Needed: the lid that closes the vacuum channels of a robot's suction plate and carries the ejector. 60 a year.

Positions are x, y from the plate's centre, in mm:
- Suction plate: 450 × 250, corners of 6 radius. Its open channels are 16 wide. Three run lengthwise at y = 0 and ±78, out to x = ±188; one joins them across the middle.
- Gasket: foam 1.5 thick, squeezed to 1.0 between plate and lid, with a steel ring round every screw.
- Ejector: stands on the lid, with a Ø16 vacuum port at 0, 0 sealed by a 20 × 2 O-ring. Four M5 screws at ±69, ±21 go through into the suction plate.
- Two spacers carry the whole head. Their M8 screws, at ±117, ±50, also go through into the suction plate.
- Vacuum: 60 kPa. Moving mass on the wrist should stay low.

The lid must stay flat enough between its screws to squeeze the foam everywhere, yet be light. Aluminium 5052, 6 mm thick, weighs about a third of steel; a 3 mm sheet would bow eight times as much. The M8 screws run through to the suction plate, so the lid is only clamped and doesn't hang the load.

It has the plate's outline, 450 × 250 mm. Ten more M5 screws hold the rim, 12 mm from the edge: three along each short side and two more on each long one. They all lie outside the channels, and neighbours are at most 150 mm apart.

All M5 holes are 5.5 mm and the four M8 holes 9 mm. A 16 mm hole in the middle meets the ejector's port, with plain flat sheet round it for the O-ring.

The laser cuts everything. The upper edge, which hands meet, gets a 0.5 mm chamfer, and the lid is anodised.

CAD program (CadQuery, mm):

```python
"""Suction lid."""

import cadquery as cq

EDGE_BREAK = 0.5
CLEAR = {3: 3.2, 4: 4.5, 5: 5.5, 6: 6.6, 8: 9, 10: 11, 12: 13.5, 16: 17.5, 20: 22}
SPACER_SCREWS = (234, 100)
PAD_W, PAD_L, PAD_R = 450, 250, 6
LID_T = 6
LID_SCREW_EDGE = 12
VACUUM_PORT_D = 16
EJECTOR_SCREWS = (138, 42)


lid = (
    cq.Workplane("XY")
    .box(PAD_W, PAD_L, LID_T, centered=(True, True, False))
    .edges("|Z")
    .fillet(PAD_R)
    .faces(">Z")
    .edges()
    .chamfer(EDGE_BREAK)
)

# Vacuum port
lid = lid.faces(">Z").workplane(origin=(0, 0, 0)).hole(VACUUM_PORT_D)

# Lid screws
lid = (
    lid.faces(">Z")
    .workplane(origin=(0, 0, 0))
    .rarray(PAD_W - 2 * LID_SCREW_EDGE, PAD_L / 2 - LID_SCREW_EDGE, 2, 3)
    .hole(CLEAR[5])
    .faces(">Z")
    .workplane(origin=(0, 0, 0))
    .rarray(PAD_W / 3, PAD_L - 2 * LID_SCREW_EDGE, 2, 2)
    .hole(CLEAR[5])
)

# Ejector and spacer screws
lid = (
    lid.faces(">Z")
    .workplane(origin=(0, 0, 0))
    .rarray(*EJECTOR_SCREWS, 2, 2)
    .hole(CLEAR[5])
    .faces(">Z")
    .workplane(origin=(0, 0, 0))
    .rarray(*SPACER_SCREWS, 2, 2)
    .hole(CLEAR[8])
)

result = lid
```
